- Job: close the rear of a small camera aircraft, support its upper deck, and hold a video antenna and a satellite receiver.
- Datum: middle of the front edge, on the floor plate; x right, y forward, z up.
- Floor: 36 mm wide, back to y −36.5, rear corners cut. M3 screws rise 5 mm at (±10, −4); pegs 2 mm across, 1.6 high, at (±12, −26).
- Deck at z 36, with M3 screws at (±10, −4), pressing down with 6 N in all.
- Antenna: leans back 45°. Its SMA socket has a 1/4-36 thread and an 8 mm hexagon behind the panel; a 2.5 mm cable arrives from the front.
- Satellite receiver: 18 × 18 mm, facing up and back, with its plug lead going forward.
- A control antenna lies on the floor across y −13.5, turned 15°: wire 1.1 mm thick, middle 7 × 3 × 3 mm.
- Up to 60 °C; 40 a year.

A 45° back suits both the antenna and the receiver. It also lets the block print upright in PETG, because the inside of the back and the pocket's roof lean no further than 45° and need no support.

The antenna socket passes through a 6.8 mm hole with 2.8 mm of wall to clamp. Behind it, an 8.4 mm hexagonal seat stops the socket turning while its nut is tightened. A 12 mm wide channel, flared at the front, admits the cable.

Below sits an 18.4 mm pocket, 6.5 mm deep. Two 0.3 mm crush ribs narrow it to 17.8 mm and grip the receiver without glue. A notch and a window take its plug and lead into the channel.

The control antenna gets an 11.4 mm slot across the foot, wide enough for its 15° turn. The slot's gabled roof prints unsupported.

Two ears carry the deck, with brass inserts at both ends. The 2.6 mm peg holes leave play for print scatter.

The part in build123d (millimetres):

```python
"""Tail mount. A wedge with flared cheeks, standing on z = 0 with its front face at y = 0.

The constants give places on the aircraft, whose origin lies 58 ahead of that face and 5 lower, under the floor plate; the code moves them here.
"""

from build123d import *

PLATE_T = 5  # the floor plate's thickness
ROOT_H = 36
TOP = PLATE_T + ROOT_H  # the tail ends here, and carries the top plate
TAIL_BOSS = (10, -62)
EDGE = 0.4  # lead-in of the holes and the pocket
M3_CLEAR = 3.4
INSERT_D = 4
LONG_INSERT = 6
INSERT_ROOM = 1  # for the melt under an insert
INSERT_SUNK = EDGE  # the lower inserts end under their lead-in, so that each foot seats on its whole face
TAIL_PEG = (12, -84)
PEG_D, PEG_H, PEG_PLAY, PEG_ROOM = 2, 1.6, 0.6, 0.6  # the play takes up the scatter of two prints, and the countersunk screws centre each foot
TAIL_FRONT, TAIL_END, TAIL_HALF = -58, -94.5, 18
TAIL_OUTLINE = [(TAIL_HALF, TAIL_FRONT), (TAIL_HALF, -86.5), (13, -93), (8, TAIL_END)]
BACK_Y, BACK_ANGLE, BACK_HALF = -65.7, 45, 10.2  # the sloping back, and where it leaves the top
CHEEK_ANGLE = 28  # the cheeks flare forward by this, in plan
EAR = [(8, TAIL_FRONT), (16, TAIL_FRONT), (17, -59.5), (13.5, BACK_Y)]
CHANNEL_HALF, CHANNEL_MOUTH = 6, 3.5  # the pigtail's way in, and the length of its flare
BACK_T = 2.8
BACK_STEPS = [(3, 4.8), (15, 7.3)]  # from so far down it the back is so thick: round the jack, and under the pocket
SMA_AT, SMA_HOLE = 9.2, 6.8  # down the back; SMA bulkhead, 1/4-36
SMA_KEY = 8.4  # across the flats of the seat that keeps the jack's hexagon from turning
POCKET_AT, POCKET, POCKET_DEPTH = 27, 18.4, 6.5  # takes an 18 x 18 GPS module
RIB_H, RIB_W, RIB_RAMP = 0.3, 0.8, 2  # a crush rib on each side wall is 0.1 tight on the module
NOTCH_W, NOTCH_L, WINDOW_H, WINDOW_L = 7.5, 2.4, 4, 4  # under the antenna: room for the module's plug, and its way into the channel
PORT_Y, PORT_Z, PORT_D = -70, 28, 6
DIPOLE_Y, DIPOLE_SLOT, DIPOLE_SLOT_H = -71.5, 11.4, 2.4  # a gabled slot, which prints without support
FLIP = Rot(180, 0, 0)


def polar(centre, radius, angle):
    return Vector(centre) + Vector(radius, 0).rotate(Axis.Z, angle)


def both_sides(points):
    return [(side * x, y) for side in (1, -1) for x, y in points]


def symmetric(points):
    return [*points, *((-x, y) for x, y in reversed(points))]


def turned(profile):
    """A half section (radius, z), to be revolved about Z."""
    with BuildSketch(Plane.XZ) as half:
        Polygon(*profile, align=None)
    return half.sketch


def blind_hole(d, depth):
    """From z = 0 down, with a lead-in."""
    r = d / 2
    with BuildPart() as hole:
        revolve(turned([(0, 0), (r + EDGE, 0), (r, -EDGE), (r, -depth), (0, -depth)]), Axis.Z)
    return hole.part


def insert_seat(length, sunk=0):
    return blind_hole(INSERT_D, sunk + length + INSERT_ROOM)


def peg_hole():
    return blind_hole(PEG_D + PEG_PLAY, PEG_H + PEG_ROOM)


def on_back(down):
    """A plane on the tail's sloping back, so far down it; its z points out, up and rearward."""
    return Plane(Pos(0, BACK_Y, TOP) * Rot(BACK_ANGLE, 0, 0) * Pos(0, -down, 0))


home = Pos(0, -TAIL_FRONT, -PLATE_T)
back = lambda down: Plane(home * on_back(down).location)
cheek = Plane(back(0).origin + Vector(BACK_HALF, 0, 0), z_dir=back(0).y_dir.cross(polar((0, 0), -1, 90 - CHEEK_ANGLE)))
upper_seat, lower_seat, peg_seat = insert_seat(LONG_INSERT), insert_seat(LONG_INSERT, INSERT_SUNK), peg_hole()
with BuildPart() as tail:
    with BuildSketch():
        with Locations((0, -TAIL_FRONT)):
            Polygon(*reversed(symmetric(TAIL_OUTLINE)), align=None)
    extrude(amount=ROOT_H)
    split(bisect_by=back(0), keep=Keep.BOTTOM)
    split(bisect_by=cheek, keep=Keep.BOTTOM)
    # the ears carry the top plate
    with BuildSketch():
        with Locations((0, -TAIL_FRONT)):
            Polygon((0, BACK_Y), *reversed(EAR), (0, TAIL_FRONT), align=None)
    extrude(amount=ROOT_H)
    split(bisect_by=Plane.YZ, keep=Keep.TOP)
    mirror(about=Plane.YZ)
    # open to the front for the pigtail, up to the inner face of the back
    (upper, at_jack), (lower, at_pocket) = BACK_STEPS
    corners = [(-2 * BACK_T, BACK_T), (upper, BACK_T), (upper, at_jack), (lower, at_jack), (lower, at_pocket)]
    inner = [back(down).from_local_coords((0, 0, -depth)) for down, depth in corners]
    with BuildSketch(Plane.YZ):
        Polygon(*((p.Y, p.Z) for p in inner), (inner[-1].Y, 0), (1, 0), (1, inner[0].Z), align=None)
    extrude(amount=CHANNEL_HALF, both=True, mode=Mode.SUBTRACT)
    with BuildSketch():
        Polygon((-EAR[0][0], 0), (-CHANNEL_HALF, -CHANNEL_MOUTH), (CHANNEL_HALF, -CHANNEL_MOUTH), (EAR[0][0], 0), align=None)
    extrude(amount=ROOT_H, mode=Mode.SUBTRACT)
    with Locations(back(SMA_AT)):
        CounterSinkHole(SMA_HOLE / 2, SMA_HOLE / 2 + EDGE, 2 * BACK_T, counter_sink_angle=90)
    with BuildSketch(back(SMA_AT).offset(-BACK_T)):
        RegularPolygon(SMA_KEY / 2, 6, major_radius=False, rotation=30)
    extrude(amount=-BACK_T, mode=Mode.SUBTRACT)
    # the GPS module's pocket, with a lead-in
    for depth, side in ((0, POCKET + 2 * EDGE), (EDGE, POCKET), (POCKET_DEPTH, POCKET)):
        with BuildSketch(back(POCKET_AT).offset(-depth)):
            Rectangle(side, side)
    loft(ruled=True, mode=Mode.SUBTRACT)
    # its crush ribs, which rise out of the walls on a ramp
    for side in (1, -1):
        for depth, sunk in ((2 * EDGE, RIB_H), (RIB_RAMP, 0), (POCKET_DEPTH, 0)):
            with BuildSketch(back(POCKET_AT).offset(-depth)):
                with Locations((side * (POCKET / 2 + sunk), 0)):
                    Polygon((RIB_H, 0), (0, RIB_W / 2), (-RIB_H, 0), (0, -RIB_W / 2), align=None)
        loft(ruled=True)
    # a notch in its upper wall lets the plugged module in, and a level window leads on into the channel
    with BuildSketch(back(POCKET_AT - POCKET / 2)):
        Rectangle(NOTCH_W, 2 * NOTCH_L)
    extrude(amount=-POCKET_DEPTH, mode=Mode.SUBTRACT)
    with BuildSketch(Plane.XZ.offset(-inner[-1].Y)):
        with Locations((0, inner[-2].Z)):
            Rectangle(NOTCH_W, WINDOW_H, align=(Align.CENTER, Align.MAX))
    extrude(amount=WINDOW_L, mode=Mode.SUBTRACT)
    # a port through each cheek into the channel, and the dipole's slot under them
    for side in (1, -1):
        with BuildSketch(Plane.YZ.offset(side * CHANNEL_HALF)):
            with Locations((PORT_Y - TAIL_FRONT, PORT_Z - PLATE_T)):
                Circle(PORT_D / 2)
        extrude(amount=side * TAIL_HALF, mode=Mode.SUBTRACT)
    with BuildSketch(Plane.YZ):
        with Locations((DIPOLE_Y - TAIL_FRONT, 0)):
            Polygon(*symmetric([(0.5, DIPOLE_SLOT_H + DIPOLE_SLOT / 2), (DIPOLE_SLOT / 2, DIPOLE_SLOT_H), (DIPOLE_SLOT / 2, 0)])[::-1], align=None)
    extrude(amount=TAIL_HALF + 1, both=True, mode=Mode.SUBTRACT)
    # an insert in each end of each ear, and a hole between them in which no screw bottoms
    with Locations(*((x, y - TAIL_FRONT) for x, y in both_sides([TAIL_BOSS]))):
        Hole(M3_CLEAR / 2)
        with Locations((0, 0, ROOT_H)):
            add(upper_seat, mode=Mode.SUBTRACT)
        with Locations(FLIP):
            add(lower_seat, mode=Mode.SUBTRACT)
    with Locations(*(Pos(x, y - TAIL_FRONT) * FLIP for x, y in both_sides([TAIL_PEG]))):
        add(peg_seat, mode=Mode.SUBTRACT)

result = tail.part
```
